A light beam counts the sprocket holes of carrier tape. Its receiver sits on a small block that reaches over the rail from behind, and this part holds the block on the rail's back.

Take the top edge of the rail's back as datum.

- Block: 29 mm wide, from 29 mm in front of the datum to 23 mm behind it. Its flat underside is nominally 4 mm above the rail and must be settable up to 8 mm at assembly. Two M3 threads open in it, 17 mm behind the datum and 9 mm to either side of the block's middle.
- A cover goes over the block. Its rear wall, at 23 to 25 mm behind, needs something to stand on.
- The rail's back is flat and 27 mm high, with two M3 threads 15 mm below the datum, 13 mm to either side of the block's middle. A sensor cable comes out of it, lower than 23 mm below the datum, and must stay free.
- A neighbouring seat begins 20.5 mm to the right of the block's middle.
- Block, cover and receiver weigh about 60 g.
- Alcohol is used nearby. Quantity: 150 a year.

Sixty grams need little strength; what matters is a flat shelf at the right height. One laser-cut strip with a single bend gives shelf and mounting leg together. In 2 mm 304 it is stiff enough and needs no paint against alcohol.

The shelf reaches 25 mm back from the rail: 23 mm under the block and 2 mm more for the cover's rear wall. Two countersunk M3 holes, 17 mm behind the rail, hold the block from below. Their heads lie flush in the sheet.

The leg is 27 mm long and ends 23 mm below the rail's top, just above the cable's way out. It has two upright slots, 3.4 mm wide with 5 mm of travel, 26 mm apart. They let the shelf rise 4 mm from its nominal height, which gives the 8 mm.

At 35 mm wide, the bracket stays 3 mm clear of the seat beside it. The bend has a 4 mm inner radius.

The model, in FreeCAD:

```python
"""Counter bracket. Origin: top face, over the back of the rear rail."""

import math

import FreeCAD as App
import Part
from FreeCAD import Vector

CLEAR = {3: 3.4, 4: 4.5, 5: 5.5, 6: 6.6}
COUNTER_W = 35
COUNTER_Z = 159
COUNTER_T = 2
COUNTER_SCREWS = (-13, 13)
COUNTER_SCREW_Z = 140
COUNTER_BLOCK_SCREWS = ((-9, 17), (9, 17))
COUNTER_BACK = 23
UP = Vector(0, 0, 1)


def drill(body, places, d, depth):
    return body.cut([Part.makeCylinder(d / 2, depth, place, UP) for place in places])


def countersink(body, places, m, depth):
    body = drill(body, places, CLEAR[m], depth)
    return body.cut([Part.makeCone(1.12 * m, m / 2, 0.62 * m, place, UP) for place in places])


def folded(length, height, t, radius, x):
    """Section of bent sheet, with its outer faces on y = 0 and z = 0."""
    r = radius + t
    mid = math.sqrt(0.5)
    a = Vector(x, length, 0)
    b = Vector(x, r, 0)
    c = Vector(x, 0, -r)
    d = Vector(x, 0, -height)
    e = Vector(x, t, -height)
    f = Vector(x, t, -r)
    g = Vector(x, r, -t)
    h = Vector(x, length, -t)
    outer = Vector(x, r - r * mid, -r + r * mid)
    inner = Vector(x, r - radius * mid, -r + radius * mid)
    edges = [
        Part.LineSegment(a, b).toShape(),
        Part.Arc(b, outer, c).toShape(),
        Part.LineSegment(c, d).toShape(),
        Part.LineSegment(d, e).toShape(),
        Part.LineSegment(e, f).toShape(),
        Part.Arc(f, inner, g).toShape(),
        Part.LineSegment(g, h).toShape(),
        Part.LineSegment(h, a).toShape(),
    ]
    return Part.Face(Part.Wire(edges))


def slot(x, z, length, d, depth):
    """Upright slot from y = 0, with its length between the centres."""
    r = d / 2
    low, high = z - length / 2, z + length / 2
    edges = [
        Part.LineSegment(Vector(x + r, 0, low), Vector(x + r, 0, high)).toShape(),
        Part.Arc(Vector(x + r, 0, high), Vector(x, 0, high + r), Vector(x - r, 0, high)).toShape(),
        Part.LineSegment(Vector(x - r, 0, high), Vector(x - r, 0, low)).toShape(),
        Part.Arc(Vector(x - r, 0, low), Vector(x, 0, low - r), Vector(x + r, 0, low)).toShape(),
    ]
    return Part.Face(Part.Wire(edges)).extrude(Vector(0, depth, 0))


part = folded(COUNTER_BACK + 2, 27, COUNTER_T, 4, -COUNTER_W / 2).extrude(Vector(COUNTER_W, 0, 0))
part = part.cut([slot(x, COUNTER_SCREW_Z - 1.5 - COUNTER_Z, 5, CLEAR[3], COUNTER_T) for x in COUNTER_SCREWS])
part = countersink(part, [Vector(x, y, -COUNTER_T) for x, y in COUNTER_BLOCK_SCREWS], 3, COUNTER_T)

result = part.removeSplitter()
Part.show(result)
```
